A crane's trolley drags an energy chain along the floor, and this part holds the chain's moving end and leads the cables on toward the mast; 24 a year. From the middle of the mast's front face, on the trolley's top (z = 0), the free top reaches from x = 45 to 240 and out to y = 182, and the chain's end bracket needs a downward face at z = 95 with two M5 threads at x = 120, y = 414 and 436. The lift motor fills x = -67 to 23, y = 70 to 347, z = 35 to 125, the cables must pass behind it to x = -82, y = 367, chain and cables weigh on the part with 15 N, and it works in clean air.

The chain's end hangs 243 mm beyond the trolley and 95 above its top, so the part is a step: a foot, an upright and a long arm, folded from one strip 90 mm wide. It stands at x = 50 to 140, 27 mm clear of the motor, with two M6 screws in the foot.

From the arm's end a flat tongue turns off and passes the motor 8 mm behind its back. Two pairs of holes for cable ties hold the bundle just after the chain and at the tongue's tip, so that the chain's movement doesn't reach the plugs.

15 N at 250 mm from the upright is 3.8 N m. In 3 mm sheet that gives 28 MPa and, as the upright bends too, 4 mm of sag; 2 mm sheet would sag 14. The thickness also gives the M5 threads almost four turns, so they are tapped straight into the sheet. I choose 304, laser-cut and brushed, because tapped and rubbed places would lose their paint.

The model, in OpenSCAD:

```openscad
// Chain carrier.

$fn = 96;

TIE_HOLE = 5.5;
TIE_SPAN = 16;
CHAIN_END = 40;
CHAIN_SCREW = 5;  // tapped M5
CLEARANCE = 6.6;  // for M6
CARRIER_T = 3;
CARRIER = [140, 425, 95];  // where the chain's end bracket meets the first link, in the middle of the chain's width, on the underside of the carrier
eps = 0.01;

x = CARRIER[0];
y = CARRIER[1];
z = CARRIER[2];

function unit(v) = v / norm(v);

// The points of an arc of radius r in the corner p between a and b.
function rounded(a, p, b, r) =
    let (
        u = unit(a - p),
        v = unit(b - p),
        half = acos(u * v) / 2,
        centre = p + unit(u + v) * r / sin(half),
        first = p + u * r / tan(half) - centre,
        start = atan2(first[1], first[0]),
        sweep = (180 - 2 * half) * sign(cross(p - a, b - p)),
        steps = ceil($fn * abs(sweep) / 360)
    )
    [for (i = [0 : steps]) centre + r * [cos(start + sweep * i / steps), sin(start + sweep * i / steps)]];

// A polygon of [x, y] or [x, y, corner radius].
module outline(corners) {
    n = len(corners);
    points = [for (c = corners) [c[0], c[1]]];
    polygon([
        for (i = [0 : n - 1])
            each len(corners[i]) > 2
                ? rounded(points[(i + n - 1) % n], points[i], points[(i + 1) % n], corners[i][2])
                : [points[i]]
    ]);
}

// A hole through the sheet whose underside is at z0.
module bore(d, z0) {
    translate([0, 0, z0 - eps])
        cylinder(d = d, h = CARRIER_T + 2 * eps);
}

// A pair of holes for a cable tie; x is the way that the cables run.
module tie_holes() {
    for (side = [-1, 1])
        translate([0, side * TIE_SPAN / 2, 0])
            bore(TIE_HOLE, 0);
}

// Bent sheet, with an inside radius of its thickness.
module fold() {
    translate([x - 90, 0, 0])
        rotate([90, 0, 90])
            linear_extrude(90)
                outline([
                    [130, 0],
                    [175, 0, 2 * CARRIER_T],
                    [175, z, CARRIER_T],
                    [y + 30, z],
                    [y + 30, z + CARRIER_T],
                    [175 - CARRIER_T, z + CARRIER_T, 2 * CARRIER_T],
                    [175 - CARRIER_T, CARRIER_T, CARRIER_T],
                    [130, CARRIER_T]
                ]);
}

// The arm that runs on from the side of the top flange.
module arm() {
    translate([0, 0, z])
        linear_extrude(CARRIER_T)
            outline([
                [x - 90 + eps, y + 30],
                [x - 170, y + 30, 20],
                [x - 240, y - 40, 20],
                [x - 240, y - 70, 5],
                [x - 90 + eps, y - 70]
            ]);
}

difference() {
    union() {
        fold();
        arm();
    }

    // carrier screws
    for (sx = [70, 120])
        translate([sx, 150, 0])
            bore(CLEARANCE, 0);

    // chain screws
    for (side = [-1, 1])
        translate([x - CHAIN_END / 2, y + side * 11, 0])
            bore(CHAIN_SCREW, z);

    // cable ties
    translate([x - 75, y, z])
        tie_holes();
    translate([x - 222, y - 58, z])
        rotate([0, 0, 90])
            tie_holes();
}
```
